- Guides a 0.6 mm flat rolling cable from a fixed beam up to its moving carriage, and trips the carriage's inductive home switch.
- Datum: y back from the beam's rear wall, z up from the carriage's underside, x from the left fixing screw.
- Fixing: two M3 threads in the carriage's underside at x = 0 and 11, y = 18.
- A shelf on the beam ends at y = 10.5, top at z = -29. The cable runs above it at z = -26.6.
- Switch: sensing face at y = 7.4, from z = -22 to -14. The target must pass within 1 mm.
- A rear panel stands at y = 11, up to z = -7.
- Moves at 500 mm/s along x.
- 300 needed yearly.

One strip can do both jobs if its upright web runs between switch and rear panel, only 3.6 mm apart. That calls for thin sheet: 1 mm steel, laser-cut, bent twice and zinc-plated. Steel also gives an inductive switch its full range.

The web lies at y = 8 to 9. It passes the switch by 0.6 mm and leaves 2 mm to the panel for the cable behind it. The lower leaf turns in towards the beam at z = -26, just above the cable, and stops 1.2 mm from the wall. The upper leaf turns out over the panel and takes the two screws.

Two 3.4 mm holes in the web take a tie that holds the cable, so its rolling bend does not pull on the plug. At z = -14, halfway up the web, they would take no plastic cable tie: its strap, about 1 mm thick, would strike the switch across the 0.6 mm gap, and its head, about 3 mm thick, has only 2 mm to the panel. So both holes lie at z = -5, clear of the switch and above the panel's edge at z = -7, and the cable is tied with flat lacing tape 0.3 mm thick, knotted behind the web. The knot, about 2 mm thick, passes over the panel there; lower down it would rub on it, as cable and knot together need 2.6 mm. The holes' upper edges are 1.3 mm from the bend, which may pull them slightly oval; the tape still passes. The strip is 21 mm wide.

CAD program (CadQuery, mm):

```python
"""Cable arm. Leads the rolling cable, and is the flag of the X home switch.

The brief's datum lies at x = 14, y = 77, z = 71 here; the axes point the same way.
"""

import cadquery as cq

BOX_REAR = 77
CARRIAGE_Z = 71
TIE_HOLE = 3.4
CLEARANCE = 3.4  # for the M3 cable arm screws
SCREW_X = (14, 25)
THICKNESS = 1
RADIUS = 1  # inside of the bends

REAR_FACE = 86
FRONT_FACE = REAR_FACE - THICKNESS
BOTTOM = 45
SEAT = CARRIAGE_Z - THICKNESS
OUTER = RADIUS + THICKNESS

# Section of the bent sheet
arm = (
    cq.Workplane("YZ", origin=(9, 0, 0))
    .moveTo(BOX_REAR + 1.2, BOTTOM)
    .lineTo(REAR_FACE - OUTER, BOTTOM)
    .tangentArcPoint((REAR_FACE, BOTTOM + OUTER), relative=False)
    .lineTo(REAR_FACE, SEAT - RADIUS)
    .tangentArcPoint((REAR_FACE + RADIUS, SEAT), relative=False)
    .lineTo(101, SEAT)
    .lineTo(101, CARRIAGE_Z)
    .lineTo(FRONT_FACE + OUTER, CARRIAGE_Z)
    .tangentArcPoint((FRONT_FACE, CARRIAGE_Z - OUTER), relative=False)
    .lineTo(FRONT_FACE, BOTTOM + OUTER)
    .tangentArcPoint((FRONT_FACE - RADIUS, BOTTOM + THICKNESS), relative=False)
    .lineTo(BOX_REAR + 1.2, BOTTOM + THICKNESS)
    .close()
    .extrude(30 - 9)
)

# the lacing tape's knot passes over the rear panel
tie_holes = (
    cq.Workplane("XZ", origin=(0, REAR_FACE, 0))
    .pushPoints([(x, 66) for x in SCREW_X])
    .circle(TIE_HOLE / 2)
    .extrude(THICKNESS)
)

screw_holes = (
    cq.Workplane("XY", origin=(0, 0, SEAT))
    .pushPoints([(x, 95) for x in SCREW_X])
    .circle(CLEARANCE / 2)
    .extrude(THICKNESS)
)

result = arm.cut(tie_holes).cut(screw_holes)
```
